A clamp for welding tables has a vertical post and a horizontal arm. This part joins them, slides on both, and locks on the post when loaded. The origin is on the post's axis, level with the arm's axis.

- Post: 28 mm along x, 11 mm along y, R3 corners, front web face at y = -4.5.
- Arm: the same section lying along x, 28 mm tall, its axis at y = 11, so that it rests on the post.
- An M6 × 10 thumb screw from the front, with a 4 mm nylon tip standing out 2 mm, presses post and arm together.
- Load: 5,500 N upward on the arm, on the +x side, 38 to 189 mm from the post's axis.
- No slip when loaded, no steps, free sliding when unloaded.
- On the loaded side, stay within 23 mm of the post's axis, or the arm's thick end stops the load short of 38 mm.
- 3,000 a year.

Friction must hold the block, and the hardest case is the shortest lever. Gripping at the ends of a 47 mm high passage would need a coefficient of 47 / (2 × 38) = 0.62. Two ridges 10 mm apart need 10 / (2 × 38) = 0.13 at first bite. Dry steel gives about 0.15 or more. Oiled steel can fall to 0.1, and the block may then slip when the load is nearer than 10 / (2 × 0.1) = 50 mm, so the post must be kept free of oil.

The ridges come from a second, slanted passage that flares the walls by 2.5 degrees. The post has 0.2 mm of play, so the block cocks by about 1.1 degrees and the ridges touch first. The post then beds on the flares as the load grows. This moves the grips apart and raises the coefficient needed: with the load at 38 mm, 0.15 holds only up to 0.15 × 2 × 38 = 11.4 mm between them. Whether a dry post holds 5,500 N there must still be tested; if the block slips, the ridges must be set closer together and the flares made steeper.

The arm's passage is 28.2 mm high through a 46 mm wide block. Lead-ins of 3 mm at 15 degrees keep the bearing 40 mm apart and inside the faces. A 3 mm relief behind the post avoids feather edges where the passages cross.

Crossing passages suit investment casting. The steel is 42CrMo4, tempered, with the bearing faces broached. The front wall is 8.3 mm thick and takes the thumb screw; the back wall is 8.5 mm.

The part in build123d (millimetres):

```python
"""Cross block."""

from math import cos, radians, sin, tan
from build123d import *

RAIL_W, RAIL_T, RAIL_R = 28, 11, 3
PLAY = 0.2  # in the block, on rails drawn to h9
PASSAGE_W, PASSAGE_T = RAIL_W + PLAY, RAIL_T + 2 * PLAY
BLOCK_W, BLOCK_TOP, BLOCK_BOTTOM, BLOCK_R = 46, 22, -25, 1.5
BLOCK_FRONT, BLOCK_BACK = -14, 25
BEVEL_H, CHIN_Z, BEVEL_DEPTH = 9.5, -21, 4.5
HEEL_W, HEEL_H = 7, 2.5  # the lower corners slope
BITE, BITE_Z, FLARE = 10, -9, 2.5  # spacing and middle of the ridges, degrees of flare
RELIEF = 3  # behind the upright, so that the passages cross without feather edges
FLARE_W, FLARE_T = PASSAGE_W * cos(radians(FLARE)) - BITE * sin(radians(FLARE)), RAIL_T + PLAY + RELIEF
ARM_Y = RAIL_T  # the rails lie on each other, and the thumb screw clamps both against the back wall
STRAP_Y = ARM_Y - PLAY  # middle of the arm's passage
LEAD_L, LEAD_ANGLE = 3, 15  # cast lead-in at both of its mouths: the arm bears well inside the block's faces
KNOB_Z = 6
KNOB_THREAD = 6


def strap_lead_in():
    """At the mouth on the loaded side, +x; it runs on inward through the broach's stock."""
    with BuildPart() as lead:
        with BuildSketch(Plane.YZ.offset(BLOCK_W / 2)), Locations((STRAP_Y, 0)):
            RectangleRounded(PASSAGE_T, PASSAGE_W, RAIL_R)
            offset(amount=LEAD_L * tan(radians(LEAD_ANGLE)))
        extrude(amount=-2 * LEAD_L, taper=LEAD_ANGLE)
    return lead.part


def block_casting(stock=0):
    """The block with its two passages, which open into each other; stock may be left in them for the broach."""
    lead = strap_lead_in()
    with BuildPart() as block:
        with BuildSketch(Plane.YZ):
            Polygon((-RAIL_R, BLOCK_BOTTOM), (BLOCK_BACK, BLOCK_BOTTOM), (BLOCK_BACK, BLOCK_TOP), (BLOCK_FRONT, BLOCK_TOP),
                    (BLOCK_FRONT, BLOCK_BOTTOM + BEVEL_H), (BLOCK_FRONT + BEVEL_DEPTH, CHIN_Z), align=None)
        extrude(amount=BLOCK_W / 2, both=True)
        with BuildSketch(Plane.XZ):
            with Locations((BLOCK_W / 2, BLOCK_BOTTOM)):
                Polygon((-HEEL_W, 0), (0, 0), (0, HEEL_H), align=None)
            mirror(about=Plane.YZ)
        extrude(amount=BLOCK_W, both=True, mode=Mode.SUBTRACT)
        fillet(block.edges(), BLOCK_R)
        with BuildSketch(Plane.YZ), Locations((STRAP_Y - stock / 2, 0)):
            RectangleRounded(PASSAGE_T - stock, PASSAGE_W - 2 * stock, RAIL_R)
        with BuildSketch(), Locations((0, (RELIEF + stock) / 2)):
            RectangleRounded(PASSAGE_W - 2 * stock, PASSAGE_T + RELIEF - stock, RAIL_R)
        extrude(amount=BLOCK_W, both=True, mode=Mode.SUBTRACT)
        add(lead, mode=Mode.SUBTRACT)
        mirror(lead, Plane.YZ, mode=Mode.SUBTRACT)
    return block.part


with BuildPart() as block:
    add(block_casting())
    # A narrower, slanted passage leaves the flares, above on the loaded side, +x, and below on the opposite side
    with BuildSketch(Location((0, RELIEF / 2, BITE_Z), (0, FLARE, 0))):
        RectangleRounded(FLARE_W, FLARE_T, RAIL_R)
    extrude(amount=BLOCK_W, both=True, mode=Mode.SUBTRACT)
    with BuildSketch(Plane.XZ), Locations((0, KNOB_Z)):
        Circle(KNOB_THREAD / 2)
    extrude(amount=-BLOCK_FRONT, mode=Mode.SUBTRACT)

result = block.part
```
